We need 2,400 rice hoppers a year for a countertop forming machine. Each holds at least 6 litres of loose cooked rice, about 35 N, and lets it slide down into a feeder. It lifts off by hand for washing.

Measure x rearward from the machine's rear face, y from its middle and z from the counter, in mm. The neck stands on a ledge at z 406, between ribs at x -204.8 and -19.3 and walls at y ±76.8. The ledge's opening is x -201 to -23, y ±67. A fixed 8 mm tube at (-7.2, 20), up to z 567, must hold the hopper's rear in place. Nothing may reach behind x 0, or beyond y ±150.

The lid rests at z 555. It has notches 35 long in its sides, centred at x -57, and two bars at y ±95, x -297.5 to -295.5, with their tops at z 559. These must be held down until the lid's rear is raised and it is drawn forward.

Polypropylene suits hot washing and lets starch go, and injection moulding gives the whole tub in one piece with 2.5 mm walls.

The room behind is taken, so the rear wall stands nearly upright and the volume grows forward and sideways. Between z 419 and 488 the front slopes 67 mm in 69 of height and the sides 52 mm, which should let the rice slide. Above that the sides are almost straight, and from z 521 the front is too. It holds about 8 litres to the rim, and 7 to z 540.

A bead runs round the outside at z 540. It stiffens the rim, and the mould parts under it. At the rear the bead grows into an eye with an 8.4 mm hole, which drops over the tube.

Two lugs, 8 mm high, enter the lid's side notches. At the front, two hooked catches on 2.4 mm webs take the lid's bars. Each throat ends at z 559.7, so the front can rise only 0.7 mm until the lid moves forward. The throats lie between hook and web, where neither mould half can draw, so each needs a slide that leaves forward over the rim.

The model, in FreeCAD:

```python
"""Hopper."""

import math
import FreeCAD as App
import Part
from FreeCAD import Vector

THIN = 2.5  # PP and acetal pieces
DRAFT = 1
FINE_DRAFT = 0.55  # polished faces and deep cores
HOPPER = [(406, -204, -19.6, 76.2, 8), (419, -204.3, -19.3, 76.5, 8), (488, -271, -18.2, 128, 13), (494, -277, -18.1, 130.5, 13),
          (515, -298.5, -17.4, 131.9, 14), (521, -302, -17.2, 132.3, 14), (540, -303.5, -16.4, 134, 14)]
BEAD = 4.5
BEAD_H = 3
RIM_TOP = 555
LUG_X = (-73, -41)
LUG_H = 8
HOPPER_BOSS = (-163, 81.5, 417, 433)  # x, y, lower and upper end
CATCH_AT, CATCH_T = 95, 2.4  # two catches on the hopper's front hold the lid down until its rear is raised over the lugs
CATCH_X = (-299, -294.7, -289)
CATCH_Z = (559.7, 564)
MAST_AT = (-7.2, 20)
MAST_D = 8


def outline(z, corners, grow=0):
    """Edges at level z through counterclockwise corners (x, y, radius), rounded where the radius isn't 0."""
    points = [Vector(x, y, z) for x, y, _ in corners]
    bends = []
    for i, (_, _, radius) in enumerate(corners):
        before = (points[i - 1] - points[i]).normalize()
        after = (points[(i + 1) % len(points)] - points[i]).normalize()
        inward = (before + after).normalize()
        angle = before.getAngle(after) / 2
        corner = points[i] - inward * (grow / math.sin(angle))
        if radius:
            r = radius + grow
            reach = r / math.tan(angle)
            middle = corner + inward * (r / math.sin(angle) - r)
            bends.append((corner + before * reach, middle, corner + after * reach))
        else:
            bends.append((corner,))
    edges = []
    for i, bend in enumerate(bends):
        if len(bend) == 3:
            edges.append(Part.Arc(*bend).toShape())
        edges.append(Part.makeLine(bend[-1], bends[(i + 1) % len(bends)][0]))
    return edges


def oblong(x0, x1, y0, y1, radius=0):
    return [(x0, y0, radius), (x1, y0, radius), (x1, y1, radius), (x0, y1, radius)]


def round_top(solid, z, radius):
    return solid.makeFillet(radius, [e for e in solid.Edges if abs(e.CenterOfMass.z - z) < 1e-4])


def drafted(z, corners, amount, angle=DRAFT, edge=0):
    """Extrudes with walls that lean in by angle, and rounds the far edges."""
    start = outline(z, corners)
    end = outline(z + amount, corners, -amount * math.tan(math.radians(angle)))
    faces = [Part.Face(Part.Wire(start)), Part.Face(Part.Wire(end))]
    for a, b in zip(start, end):
        a0, a1 = [v.Point for v in a.Vertexes]
        b0, b1 = [v.Point for v in b.Vertexes]
        if isinstance(a.Curve, Part.Circle):
            turn = math.degrees(a.Length / a.Curve.Radius)
            faces.append(Part.makeLine(a0, b0).revolve(a.Curve.Center, Vector(0, 0, 1), turn))
        else:
            faces.append(Part.Face(Part.makePolygon([a0, a1, b1, b0, a0])))
    solid = Part.Solid(Part.Shell(faces))
    return round_top(solid, z + amount, edge) if edge else solid


def drafted_discs(d, angle=DRAFT):
    """A cone at each of the two bosses."""
    x, y, low, high = HOPPER_BOSS
    lean = (high - low) * math.tan(math.radians(angle))
    return [Part.makeCone(d / 2, d / 2 - lean, high - low, Vector(x, side * y, low)) for side in (1, -1)]


def tub(rows, inset=0):
    """A hopper's solid. Set in by a wall, its creases lie a little higher and it runs past both ends."""
    rise = [-0.01 * inset] + [0.4 * inset] * (len(rows) - 2) + [0.01 * inset]
    wires = [Part.Wire(outline(z + up, oblong(x0 + inset, x1 - inset, inset - half, half - inset, r - inset)))
             for (z, x0, x1, half, r), up in zip(rows, rise)]
    return Part.makeLoft(wires, True, True)


def rim_plan(grow=0):
    _, x0, x1, half, r = HOPPER[-1]
    return oblong(x0 - grow, x1 + grow, -half - grow, half + grow, r + grow)


def catch(at):
    """A catch and the web under it, which ends halfway into the hopper's front wall."""
    tip, throat, back = CATCH_X
    lean = math.tan(math.radians(FINE_DRAFT))
    foot = 55 * lean
    slab = drafted(RIM_TOP - 55, oblong(HOPPER[-1][1] - foot, back + foot, at - CATCH_T / 2 - foot, at + CATCH_T / 2 + foot),
                   55 + CATCH_Z[1] - RIM_TOP, FINE_DRAFT)
    above = CATCH_Z[1] + 1
    side = [(x0 + THIN / 2, z + 0.2 * THIN) for z, x0, _, _, _ in HOPPER[3:]]
    side += [(side[-1][0], RIM_TOP), (throat, RIM_TOP), (throat, CATCH_Z[0]),
             (tip + (CATCH_Z[0] - RIM_TOP) * lean, CATCH_Z[0]), (tip + (above - RIM_TOP) * lean, above), (side[0][0], above)]
    points = [Vector(x, at - 4, z) for x, z in side]
    profile = Part.Face(Part.makePolygon(points + points[:1]))
    solid = slab.common(profile.extrude(Vector(0, 8, 0))).Solids[0]
    return round_top(solid, CATCH_Z[1], 0.8)


z, front, rear, half, _ = HOPPER[-1]
(mast_x, mast_y), eye = MAST_AT, MAST_D / 2 + 2.7

body = tub(HOPPER)
pieces = [drafted(z, rim_plan(BEAD), BEAD_H, 3, edge=1),
          drafted(z + BEAD_H, rim_plan(0.9), RIM_TOP - z - BEAD_H)]
for side in (1, -1):  # lugs that place the lid
    pieces.append(drafted(RIM_TOP, oblong(*LUG_X, *sorted((side * (half - 2), side * (half + 0.6)))), LUG_H, 2, edge=0.8))
pieces += drafted_discs(9, -DRAFT)
pieces.append(drafted(z, [(rear, mast_y - 10, 0), (mast_x + eye, mast_y - eye, 6), (mast_x + eye, mast_y + eye, 6), (rear, mast_y + 10, 0)], BEAD_H, 3))  # drops over the mast
hopper = body.multiFuse(pieces).removeSplitter()
hopper = hopper.cut(Part.makeCylinder((MAST_D + 0.4) / 2, BEAD_H, Vector(mast_x, mast_y, z)))

cavity = tub(HOPPER, THIN).fuse(drafted(z, rim_plan(0.4 - THIN), RIM_TOP - z, -FINE_DRAFT))
hopper = hopper.cut(cavity)

for core in drafted_discs(6):  # the bosses are cored up to the wall
    hopper = hopper.cut(core.cut(body))
hopper = hopper.removeSplitter()

for at in (CATCH_AT, -CATCH_AT):
    hopper = hopper.fuse(catch(at))

result = hopper.removeSplitter()
Part.show(result)
```
